Operators read the pellet level of a hot air dryer through a slot in its curved door. The slot needs a clear cover.

Datum: the slot's centre, on the door's outer face, radius 279.8 mm about an upright axis.
- Slot: 17 mm wide and 170 mm high, with round ends. Pellets fill it right up to the cover.
- Under the cover: a 1 mm silicone gasket, squeezed to 0.8 mm.
- Over it: a metal frame, held by six M4 screws that pass through the cover. They stand 3.1° to either side, at mid-height and 91.5 mm above and below.
- Load: pellets of 0.65 kg/L, up to 540 mm above the slot's lower end.
- Up to 160 °C on the inside, room air outside.
- It must stay clear and keep its shape for years.
- 800 a year.

Temperature decides the material. Acrylic softens at around 100 °C, and polycarbonate near 145 °C, both below the 160 °C inside. Polysulphone is clear and keeps its shape to about 170 °C, and the room air outside keeps the pane cooler than the pellets.

Strength hardly matters. Pellets pressing like a liquid give 650 × 9.81 × 0.54 = 3.4 kPa, and across the 17 mm slot a 2 mm pane sees 0.0034 × 17²/8 ÷ (2²/6) = 0.2 MPa.

The pane is laser-cut flat and then curved hot over a form, to an inside radius of 280.6 mm: the door plus the squeezed gasket. Pulled round cold by its screws, it would hold a lasting stress of about 2500 × 2/(2 × 282) = 9 MPa, and in this heat it would creep or craze.

At 44 × 200 mm it laps the slot by 13.5 mm at the sides and 15 mm at the ends. The side laps put the screw holes midway between the slot and the pane's edge.

The four end holes are 5.5 mm wide, because the pane outgrows the door. At 90 °C, halfway between inside and room, the pane grows 91.5 × 0.000056 × 70 = 0.36 mm from the middle screws to the end ones, and the steel door, at some 50 °C, only 0.03 mm. Holes of 4.5 mm would leave the screws 0.25 mm, so the end ones would bind by about 0.08 mm and load the pane in the heat, where it may craze. 5.5 mm leaves 0.75 mm, enough even for a pane at 160 °C throughout. The middle pair is 4.5 mm and locates the pane.

The model, in build123d:

```python
"""Window pane. The origin lies on the door's upright axis, level with the slot's centre; z is up, and the door's front faces -y."""

import math
from build123d import *

PAD_T = 4.76
CLEAR = {3: 3.4, 4: 4.5, 5: 5.5, 6: 6.6, 8: 9, 12: 12.5, 16: 16.4, 20: 20.4}  # clearance holes
BARREL_R = 275
LINER_R = 262
DOOR_R1 = BARREL_R + PAD_T
WINDOW_W = 44
WINDOW_H = 200
WINDOW_CORNER = 4
SLOT_W, SLOT_H = 17, 170
WINDOW_SCREW_AT, WINDOW_SCREW_PITCH = 3.1, 91.5
WINDOW_END_HOLE = 5.5  # the warm pane outgrows the door
WINDOW_SEAL_T, WINDOW_SQUEEZE, PANE_T = 1, 0.2, 2
PANE_R = DOOR_R1 + WINDOW_SEAL_T - WINDOW_SQUEEZE
LID_R = 297
ADD = Mode.ADD
CUT = Mode.SUBTRACT


def corners(w, h, at=(0, 0)):
    return [(at[0] + i * w / 2, at[1] + j * h / 2) for i, j in ((-1, -1), (1, -1), (1, 1), (-1, 1))]


def oblong(w, h, r=0, at=(0, 0)):
    return [(u, v, r) for u, v in corners(w, h, at)]


def outline(points):
    """A sketch through corners (u, v) or (u, v, radius)."""
    runs = []
    for before, here, after in zip(points[-1:] + points[:-1], points, points[1:] + points[:1]):
        p = Vector(*here[:2])
        if len(here) > 2 and here[2]:
            a, b = (Vector(*before[:2]) - p).normalized(), (Vector(*after[:2]) - p).normalized()
            r, half = here[2], math.radians(a.get_angle(b)) / 2
            runs.append((p + a * (r / math.tan(half)), p + (a + b).normalized() * (r / math.sin(half) - r), p + b * (r / math.tan(half))))
        else:
            runs.append((p,))
    edges = []
    for run, following in zip(runs, runs[1:] + runs[:1]):
        if len(run) == 3:
            edges.append(Edge.make_three_point_arc(*run))
        if (following[0] - run[-1]).length > 1e-6:
            edges.append(Edge.make_line(run[-1], following[0]))
    return Face(Wire(edges))


def prism(points, start, end, along="Z", mode=ADD):
    """Extrudes a sketch along X (drawn in y, z), Y (in x, z) or Z (in x, y)."""
    plane, way = {"X": (Plane.YZ, (1, 0, 0)), "Y": (Plane.XZ, (0, 1, 0)), "Z": (Plane.XY, (0, 0, 1))}[along]
    extrude(Pos(Vector(way) * start) * (plane * outline(points)), end - start, dir=way, mode=mode)


def bores(d, locations, reach=10):
    """Holes along the z of each location, to both sides."""
    with Locations(*locations):
        Cylinder(d / 2, 2 * reach, mode=CUT)


def swung(points, first, last, mode=ADD):
    """Revolves a section (r, z) between two angles counted from the front."""
    revolve(Rot(0, 0, first - 90) * (Plane.XZ * outline(points)), Axis.Z, last - first, mode=mode)


def wall(r0, r1, z0, z1):
    return [(r0, z0), (r1, z0), (r1, z1), (r0, z1)]


def frame(origin, x, z):
    return Plane(origin, x_dir=x, z_dir=z).location


def on_barrel(angle, r, z):
    """A place at radius r about the upright axis: x along the curve, to the right as seen from outside, y up, z outward."""
    return Rot(0, 0, angle) * frame((0, -r, z), (1, 0, 0), (0, -1, 0))


def window_screws(r, z):
    return [on_barrel(s * WINDOW_SCREW_AT, r, z + k * WINDOW_SCREW_PITCH) for s in (-1, 1) for k in (-1, 0, 1)]


def sight_slot(z, grow=0):
    prism(oblong(SLOT_W + 2 * grow, SLOT_H + 2 * grow, SLOT_W / 2 + grow, (0, z)), -LID_R, 10 - LINER_R, "Y", CUT)


def curved_plate(r0, r1, half, high, corner, middle=0):
    """A rolled plate with round corners, half degrees to each side of the angle middle."""
    with BuildPart() as part:
        swung(wall(r0, r1, -high / 2, high / 2), middle - half, middle + half)
        fillet(part.edges().filter_by(lambda e: e.length < 2 * (r1 - r0)), corner)
    return part.part


r = PANE_R
t = PANE_T
slotted = False

with BuildPart() as part:
    add(curved_plate(r, r + t, math.degrees(WINDOW_W / 2 / PANE_R), WINDOW_H, WINDOW_CORNER))
    screws = window_screws(r, 0)
    bores(CLEAR[4], screws[1::3])  # the middle pair locates the pane
    bores(WINDOW_END_HOLE, screws[::3] + screws[2::3])
    if slotted:
        sight_slot(0)

result = part.part
```
